Keep rain out between a panel socket and the flat aluminium wall it is screwed to. The socket feeds one motor of a drone.

Its flange is 15 × 71 mm with 3 mm corners. From the flange's centre a round-ended body, 9 × 45 mm, goes through the wall in an opening 0.4 mm larger. On the centre line, 29.5 mm either side, two bosses of 5.5 mm diameter stand on the wall and hold the flange 1.6 mm off it. The M3 screws run inside the bosses.

The joint is opened now and then for service, and it vibrates. 960 a year.

The bosses fix the gap at 1.6 mm, so the seal's thickness decides the squeeze. A 2 mm sheet is pressed by 0.4 mm, or 20%, and tightening the screws further changes nothing.

I choose EPDM because it stands rain and sun, and springs back when the socket is taken off.

The outline matches the flange. The window matches the socket's body, which centres the seal while it is fitted. That leaves a band 3 mm wide along the long sides, of which 2.8 mm lies on the wall. Two 5.5 mm holes pass the bosses, with 4.25 mm of rubber between each and the window.

All cuts go straight through, so a steel-rule die cuts it from sheet in one stroke.

CAD program (build123d, mm):

```python
"""Lead seal."""

from functools import cache
from build123d import *

RUBBER_T = 2
PHASE_BODY = (9, 45)
PHASE_FLANGE = (15, 71, 3)
PHASE_SCREWS, PHASE_BOSS = [(0, -29.5), (0, 29.5)], 5.5


@cache
def make_lead_seal():
    """It lies under the flange of the socket into which the motor plugs."""
    with BuildPart() as seal:
        with BuildSketch():
            RectangleRounded(*PHASE_FLANGE[:2], 3)
            SlotOverall(PHASE_BODY[1], PHASE_BODY[0], rotation=90, mode=Mode.SUBTRACT)
            with Locations(*PHASE_SCREWS):
                Circle(PHASE_BOSS / 2, mode=Mode.SUBTRACT)
        extrude(amount=RUBBER_T)
    return seal.part


result = make_lead_seal()
```
